A microscope stage's top plate must stop after 75 mm of sideways travel, by two M2 cap screws in its rear edge meeting a block on the plate below. Heights count from the top of the fixed base, over which the block passes: the lower plate's rear edge offers a face from 0.5 to 4.5 mm, the top plate slides above it with its rear edge in the same plane, and the screw heads, 3.8 mm across and standing out 2 mm, are centred at 11.5 mm and 46.4 mm to each side of the middle. Specimens may overhang at 15 mm, a notch in the frame leaves 28 mm of width and 6.5 mm behind the plates, a careless 10 N on the 22 mm knob puts 32 N on the block through a pinion of 3.4 mm pitch radius, and we build 1,000 stages a year.

The travel fixes the width: 2 x 46.4 - 3.8 - 75 = 14 mm. A piece of 6061 flat bar, sawn to length and drilled, needs little other work.

It is 4 mm thick, which leaves 2.5 mm to the frame. The heads of its own two screws stand out 2 mm behind it, so they clear the frame by only 0.5 mm. Above the lower plate its front is cut back by 0.5 mm, so the top plate slides past without rubbing. The screw heads still overlap it by 1.5 mm.

It reaches from 0.3 to 12.3 mm above the base. That clears the base, passes the middle of the heads, and stays 2.7 mm below an overhanging specimen.

Two M2 screws, 8 mm apart, hold it at the middle of the lower plate's 4 mm edge. The heads strike about 9 mm higher, so the screws also resist a turning moment: 32 x 9/8 = 36 N each, besides 16 N of direct push. M2 screws bear that.

The model, in build123d:

```python
"""Stage stop. Here z counts from the underside of the fixed base, 6 mm below its top; the plates' rear edges lie at y = 77.5."""

from build123d import *

CUT = Mode.SUBTRACT
UP = Rot(0, 0, 0)
BACK = Rot(-90, 0, 0)
CLEAR = {2: 2.4, 2.5: 2.9, 3: 3.4, 4: 4.5}


def spots(xs, ys, zs, facing=UP):
    """Places on a grid, each with its z pointing out of the work."""
    return [Pos(x, y, z) * facing for x in xs for y in ys for z in zs]


def sunk(places, depth):
    return [p * Pos(0, 0, -depth) for p in places]


STAGE_D = 155
WEB_Z = 6.5
TOP_Z = 15
RAIL_H = 4.5
X_RAIL_Z = TOP_Z - RAIL_H
STOP_W = 14
STOP_SCREWS = spots((-4, 4), [STAGE_D / 2 + 4], [8.5], BACK)


def block(x0, x1, y0, y1, z0, z1, r=0, at=UP, mode=Mode.ADD):
    prism([(x0, y0), (x1, y0), (x1, y1), (x0, y1)], z0, z1, r, at, mode)


def prism(corners, z0, z1, r=0, at=UP, mode=Mode.ADD, taper=0):
    with BuildSketch(Plane(at).offset(z0)) as outline:
        Polygon(*corners, align=None)
        if r:
            fillet(outline.vertices(), r)
    extrude(outline.sketch, z1 - z0, dir=Plane(at).z_dir, taper=taper, mode=mode)


def holes(places, d, depth, above=0):
    with Locations(*sunk(places, (depth - above) / 2)):
        Cylinder(d / 2, depth + above, mode=CUT)


with BuildPart() as stop:
    block(-STOP_W / 2, STOP_W / 2, STAGE_D / 2, STAGE_D / 2 + 4, WEB_Z - 0.2, 18.3)
    block(-10, 10, STAGE_D / 2, STAGE_D / 2 + 0.5, X_RAIL_Z, 20, mode=CUT)
    holes(STOP_SCREWS, CLEAR[2], 4)

result = stop.part
```
